We need the lamination for a six-pole servo motor's stator: 675,000 a year, for stacks 225 mm long.

All sizes are from the motor axis. The housing's seat is 165.1 mm across, and the stack is bonded into it. A 6 mm wide key stands in the seat from radius 80 to 86 mm at 225°, and could have to carry the peak torque of 100 N m alone. The rotor runs at 108.8 mm diameter, but its end rims, 109.4 mm, pass through the bore at assembly.

The winding wants 36 equal slots, one centred at 0°. Each takes 48 copper wires of 1.25 mm, fed in through the mouth, and a 0.3 mm liner. The magnets put up to 0.3 T into the bore over 50° of each 60° pole, at 75 Hz. The winding is class F.

The field alternates at 75 Hz, so the iron is 0.5 mm M400-50A, and at this number it is stamped. Slots and key notch are punched first. Bore and outside are then cut together, which keeps them concentric.

The outside is 165 mm, leaving 0.05 mm for glue all round. The 110 mm bore clears the rotor's rims by 0.3 mm and the running rotor by 0.6 mm.

The slots are pear-shaped, so each tooth keeps an even 3.6 mm. It gathers the flux of a 9.6 mm pitch: 0.3 × 9.6 / 3.6 = 0.8 T. Behind the slots, 7.1 mm of iron carries half a pole's flux at about 1 T. The notch lies behind a tooth, where 5.3 mm remains and the flux reaches about 1.4 T.

Each slot has about 142 mm² for 59 mm² of copper and its insulation. The 2.6 mm mouth lets the wires in.

The part in FreeCAD (millimetres):

```python
"""Stator sheet."""

import math
import FreeCAD as App
import Part
from FreeCAD import Vector

BOND = 0.05  # a glue line
STATOR_OD = 165
STATOR_BORE = 110
SHEET_T = 0.5
SLOTS = 36
STATOR_KEY, STATOR_KEY_R, STATOR_KEY_ANGLE = 6, 80, 225
SLOT_FROM, SLOT_CENTRE, SLOT_R, SLOT_MOUTH = 56.2, 71, 4.4, 2.6

ORIGIN, Z = Vector(0, 0, 0), Vector(0, 0, 1)


def slot(start, centre, radius, slots, mouth):
    """A pear-shaped slot along x between teeth of even width, with its mouth to the bore."""
    lean = math.pi / slots
    top = radius / math.cos(lean) - (centre - start) * math.tan(lean)
    x, y = centre - radius * math.sin(lean), radius * math.cos(lean)
    sides = Part.makePolygon([
        Vector(x, y, 0),
        Vector(start, top, 0),
        Vector(start, mouth / 2, 0),
        Vector(start - 2, mouth / 2, 0),
        Vector(start - 2, -mouth / 2, 0),
        Vector(start, -mouth / 2, 0),
        Vector(start, -top, 0),
        Vector(x, -y, 0),
    ])
    end = Part.Arc(Vector(x, -y, 0), Vector(centre + radius, 0, 0), Vector(x, y, 0)).toShape()
    return Part.Face(Part.Wire(sides.Edges + [end]))


outer = STATOR_OD
inner = STATOR_BORE
slots = SLOTS
start = SLOT_FROM
centre = SLOT_CENTRE
radius = SLOT_R
mouth = SLOT_MOUTH

span = STATOR_KEY + 2 * BOND
notch = Part.makeBox(span, span, SHEET_T, Vector(STATOR_KEY_R + STATOR_KEY / 2 - span / 2, -span / 2, 0))
notch.rotate(ORIGIN, Z, STATOR_KEY_ANGLE)

# the seam of the rim lies in the notch
sheet = Part.makeCylinder(outer / 2, SHEET_T)
sheet.rotate(ORIGIN, Z, STATOR_KEY_ANGLE)
sheet = sheet.cut(notch)
sheet = sheet.cut(Part.makeCylinder(inner / 2, SHEET_T))

opening = slot(start, centre, radius, slots, mouth).extrude(Vector(0, 0, SHEET_T))
result = sheet.cut([opening.rotated(ORIGIN, Z, k * 360 / slots) for k in range(slots)])
Part.show(result)
```
